Barrow legs get pushed sideways when a full barrow is dragged round on its feet. We want a strut on each side that stops them spreading.

Datum: ground level, centreline, at the legs; x sideways, y forward, z up. Upper neighbour: the lower edge of a steel web 3 mm thick, level at z 276, its mid-plane at y -12.5; the strut meets it around x 25. Lower neighbour: the leg, an upright 32 mm steel tube with its axis at x 206, y 0, which below z 115 starts to curve forwards, in an upright plane turned 10.5 degrees towards the centreline. The strut meets its inner side around z 111, so it falls at 45 degrees.

Expect about 750 N along the strut, in either direction. It sits low down in splashed manure and water. The yearly need is 4,000.

With 750 N along it, strength is no issue: S235 pipe of 22 x 1.5 has 97 mm² and sees 8 MPa. The ends decide the shape. A round pipe can't sit on the edge of a 3 mm web without fish-mouthing, so both ends are pressed flat over 40 mm. That makes them 3 mm thick, the same as the web, and about 34 mm wide.

Each flat is trimmed to 45 degrees, in opposite senses. One tip then lies along the level edge of the web and the other along the upright leg, and each gets about 48 mm of weld length. The strut is 266.5 mm long over its tips, which leaves a small gap for welding.

Pressing and welding would seal the pipe, and a sealed hollow can burst in the zinc bath. So a 10 mm hole runs right through near each end, from the underside to the top, 20 mm from the flat. Holes in the underside of the round part alone, 42 mm from the flats, would keep it from bursting, but would neither drain it nor vent it fully: about 5 ml of water or zinc would stay below the lower one, and above the upper one about 10 ml of air would stay in the bath and keep the zinc off the steel. The holes through the run-outs leave less than 1 ml of liquid below and of air above. They are drilled after pressing, which would otherwise squash them. Beside them about 62 mm² of steel is left, which sees 12 MPa.

The model, in CadQuery:

```python
"""Brace. Lies along x with its flats level; both tips are trimmed to 45 degrees, the long edge at +y.

The origin is the brace's middle, not the brief's datum. On the barrow it falls at 45 degrees, flats upright, long edge below.
"""

from math import cos, pi, radians
import cadquery as cq

TUBE = 32
LEG_X = 206
SPLAY = 10.5
FLOOR_Z = 314
SHEET = 3
CROSS_LEG = 38
CROSS_Y = -11
PIPE = 22
PIPE_WALL = 1.5
VENT, VENT_AT = 10, 20  # galvanising vents, measured from the pressed end; drilled right through after pressing
BRACE_X, BRACE_FLAT = 25, 40  # where a brace meets the cross member, falling at 45 degrees; its pressed ends
FLAT_T, FLAT_W, TAPER_L = 2 * PIPE_WALL, pi * (PIPE - PIPE_WALL) / 2 + PIPE_WALL, 1.2 * PIPE
CROSS = cq.Vector(0, CROSS_Y, FLOOR_Z)
BRACE_TOP = CROSS + cq.Vector(BRACE_X, -SHEET / 2, -CROSS_LEG)
BRACE_RUN = LEG_X - TUBE / 2 / cos(radians(SPLAY)) - BRACE_X
BRACE_FOOT = cq.Vector(BRACE_X + BRACE_RUN, 0, BRACE_TOP.z - BRACE_RUN)
BRACE_L = round((BRACE_FOOT - BRACE_TOP).Length + FLAT_W - 0.5, 1)
BRACE_VENT_X = BRACE_L / 2 - BRACE_FLAT - VENT_AT


def taper(length, wall):
    """The run-out from the pressed slot at z = length to round, inset by wall."""
    w = FLAT_W / 2 - wall
    t = max(FLAT_T - 2 * wall, 0.2) / 2
    return (
        cq.Workplane("XY")
        .workplane(offset=length)
        .moveTo(t, t - w)
        .lineTo(t, w - t)
        .threePointArc((0, w), (-t, w - t))
        .lineTo(-t, t - w)
        .threePointArc((0, -w), (t, t - w))
        .wire()
        .workplane(offset=TAPER_L)
        .transformed(rotate=(0, 0, 250))  # the seam of the round end
        .circle(PIPE / 2 - wall)
        .loft()
    )


def pressed_end(length):
    """The tip of a pipe, pressed shut along x from z = 0 to length, and its run-out to round."""
    return (
        cq.Workplane("XY")
        .slot2D(FLAT_W, FLAT_T, 90)
        .extrude(length)
        .union(taper(length, 0))
        .cut(taper(length, PIPE_WALL))
    )


end_plane = cq.Plane(origin=(BRACE_L / 2, 0, 0), xDir=(0, 0, 1), normal=(-1, 0, 0))
end = cq.Workplane(obj=pressed_end(BRACE_FLAT).val().moved(end_plane.location))

trim_x = (BRACE_L - FLAT_W) / 2
trim = (
    cq.Workplane("XY")
    .polyline([(trim_x - PIPE, -PIPE), (trim_x + PIPE, -PIPE), (trim_x + PIPE, PIPE)])
    .close()
    .extrude(PIPE, both=True)
)
vent = cq.Workplane("XZ", origin=(BRACE_VENT_X, 0, 0)).circle(VENT / 2).extrude(PIPE, both=True)

result = (
    cq.Workplane("YZ")
    .circle(PIPE / 2)
    .circle(PIPE / 2 - PIPE_WALL)
    .extrude(BRACE_L / 2 - BRACE_FLAT - TAPER_L)
    .union(end)
    .cut(trim)
    .cut(vent)
    .mirror("YZ", union=True)
)
```
